The grey face of a plush puppy needs a white marking up its forehead, 100,000 a year. Seen from the front and measured from the head's centre, the forehead is an egg 62 mm in half width and 62 mm high that bulges 49 mm forward, and a seam from ear to ear runs over its top. Below, the marking meets a white muzzle patch whose upper edge lies 4.6 mm up in the middle and 1.4 mm up at 20 mm to each side; the eyes have 21.6 mm brims, centred 32 mm to each side and 5 mm up, and a child will pull at any loose edge.

Let into the face, a marking would need a curved seam through the grey cloth on both sides. Laid on top, it leaves the face in one piece and needs only a line of stitches round its edge.

It is white plush, 1.5 mm thick. The forehead curves both ways and a flat piece would pucker, so the cloth is stretched over a pad of the head's shape and then trimmed.

The outline is narrow between the eyes, about 44 mm, where it just reaches their brims. It widens to 60 mm at 40 mm up and rounds off at 61 mm, about 10 mm in front of the ear-to-ear seam, so that seam stays thin. The lower edge follows the muzzle's upper edge exactly. The two white pieces butt there and read as one marking, without a double layer under the stitches.

CAD program (FreeCAD, mm):

```python
"""Blaze."""

import math
import FreeCAD as App
import Part
from FreeCAD import Vector

PLUSH = 1.5
NECK_R = 42
NECK_Y = 5
BLAZE_EDGE = ((0, 61), (11, 60), (20, 56.5), (27, 50), (30, 40), (29.5, 28), (26, 16), (22.5, 7), (20, -2))
MUZZLE_EDGE = ((0, 4.6), (12, 3.8), (20, 1.4), (25, -2.6), (32, -5.6), (41, -10), (46, -20), (43, -32), (35, -42), (27, -52))
HEAD = (  # at, wide, deep, high, plan, rise, lean
    ((0, 0, 0), 62, (49, 64), (60, 62), 2.2, 2.15, 0),  # skull
    ((0, -37, -22), 43, (37, 30), (19, 19), 2, 2.3, -8),  # cheeks
    ((0, -52, -17), 29, (27.5, 24), (21.5, 17.5), 2.2, 2.3, 0),  # snout
    ((0, NECK_Y, -40), NECK_R, (NECK_R, NECK_R), (20, 20), 2, 8, 0),  # neck
)
BLEND = 7
SPINE = (Vector(0, -24, -10), Vector(0, 14, -10))
RINGS = 48
SPOKES = 56


def flow(a, b, blend):
    """The lesser of two distances, rounded over where they come within blend of each other."""
    near = max(blend - abs(a - b), 0)
    return min(a, b) - near * near / (4 * blend)


def outside(x, y, z):
    """About how far a point lies outside the head."""
    least = math.inf
    for (cx, cy, cz), wide, deep, high, plan, rise, lean in HEAD:
        u, v, w = x - cx, y - cy, z - cz
        if lean:
            c, s = math.cos(math.radians(lean)), math.sin(math.radians(lean))
            v, w = v * c + w * s, w * c - v * s
        size = ((abs(u / wide) ** plan + abs(v / deep[v > 0]) ** plan) ** (rise / plan) + abs(w / high[w > 0]) ** rise) ** (1 / rise)
        least = flow(least, math.sqrt(u * u + v * v + w * w) * (1 - 1 / size) if size else -wide, BLEND)
    return least


def normal(p):
    steps = (Vector(0.5, 0, 0), Vector(0, 0.5, 0), Vector(0, 0, 0.5))
    return Vector(*[outside(*(p + step)) - outside(*(p - step)) for step in steps]).normalize()


def surface(start, way):
    """Where a line from a point inside leaves the head."""
    x, y, z = start
    u, v, w = Vector(way).normalize()
    run = step = 64
    while step > 0.002:
        step /= 2
        run += step if outside(x + run * u, y + run * v, z + run * w) < 0 else -step
    return Vector(x + run * u, y + run * v, z + run * w)


def meridians():
    """Points and normals at even steps from one end of the spine to the other, on each spoke."""
    a, b = SPINE
    along, across = (b - a).normalize(), Vector(1, 0, 0)
    lines = []
    for spoke in range(SPOKES):
        turn = 2 * math.pi * (spoke + 0.5) / SPOKES
        out = across * math.sin(turn) - across.cross(along) * math.cos(turn)

        def point(t):  # 0 to 1 fans out from the first end, 1 to 2 runs along the spine, 2 to 3 closes the other end
            fan = math.pi / 2 * (min(t, 1) + max(t - 2, 0))
            return surface(a + (b - a) * min(max(t - 1, 0), 1), out * math.sin(fan) - along * math.cos(fan))

        marks = [0.04 + 2.92 * k / 60 for k in range(61)]
        fine = [point(t) for t in marks]
        run = [0]
        for p, q in zip(fine, fine[1:]):
            run.append(run[-1] + (q - p).Length)
        line = []
        for ring in range(RINGS):
            s = run[-1] * ring / (RINGS - 1)
            k = min(sum(r <= s for r in run), 60) - 1
            p = point(marks[k] + (marks[k + 1] - marks[k]) * (s - run[k]) / (run[k + 1] - run[k]))
            line.append((p, normal(p)))
        lines.append(line)
    return lines


def spline(points):
    """A smooth cubic at even parameters; the first and last points only set the end slopes."""
    slopes, gains = [(points[2] - points[0]) / 2], [0]
    for k in range(2, len(points) - 2):
        gain = 1 / (4 - gains[-1])
        slopes.append(((points[k + 1] - points[k - 1]) * 3 - slopes[-1]) * gain)
        gains.append(gain)
    slopes.append((points[-1] - points[-3]) / 2)
    for k in range(len(slopes) - 2, 0, -1):
        slopes[k] = slopes[k] - slopes[k + 1] * gains[k]

    points = points[1:-1]
    last = len(points) - 1
    poles = [points[0], points[0] + slopes[0] / 3]
    for k in range(1, last):
        poles.append((points[k] + slopes[k] / 3) * 2 - (points[k + 1] - slopes[k + 1] / 3))
    poles += [points[last] - slopes[last] / 3, points[last]]
    curve = Part.BSplineCurve()
    curve.buildFromPolesMultsKnots(poles, [4] + [1] * (last - 1) + [4], [float(k) for k in range(last + 1)], False, 3)
    return curve.toShape()


def lofted(rings):
    """A solid through rings of points; the two small end rings are laid flat."""
    count = len(rings[0])
    for end in (0, -1):
        ring, quarter = rings[end], count // 4
        middle = sum(ring, Vector()) / count
        way = (ring[0] - ring[2 * quarter]).cross(ring[quarter] - ring[3 * quarter]).normalize()
        rings[end] = [p - way * (p - middle).dot(way) for p in ring]

    def half(ring, first):
        return spline([ring[(first + k) % count] for k in range(-1, count // 2 + 2)])

    wires = [Part.Wire([half(ring, 0), half(ring, count // 2)]) for ring in rings]
    return Part.makeLoft(wires, True, False, False, 8)


def stuffed(lines, depth=0):
    """The solid that lies `depth` under the head's surface."""
    return lofted([[p - n * depth for p, n in ring] for ring in zip(*lines)])


FAR = 400


def both(half_outline):
    """An outline that is the same on both sides of its Y axis, from the points of one side."""
    return [(-x, y) for x, y in half_outline[::-1] if x] + list(half_outline)


def prism(outline):
    """A splined outline, closed by a straight line, pushed forward from the XZ plane."""
    points = [Vector(x, 0, z) for x, z in outline]
    curve = Part.BSplineCurve()
    curve.interpolate(points)
    closing = Part.LineSegment(points[-1], points[0])
    face = Part.Face(Part.Wire([curve.toShape(), closing.toShape()]))
    return face.extrude(Vector(0, -FAR / 2, 0))


head = meridians()
outer = stuffed(head, -PLUSH)
pad = stuffed(head)
outline = prism(both(BLAZE_EDGE)).cut(prism(both(MUZZLE_EDGE)))

result = outer.cut(pad).common(outline)
Part.show(result)
```
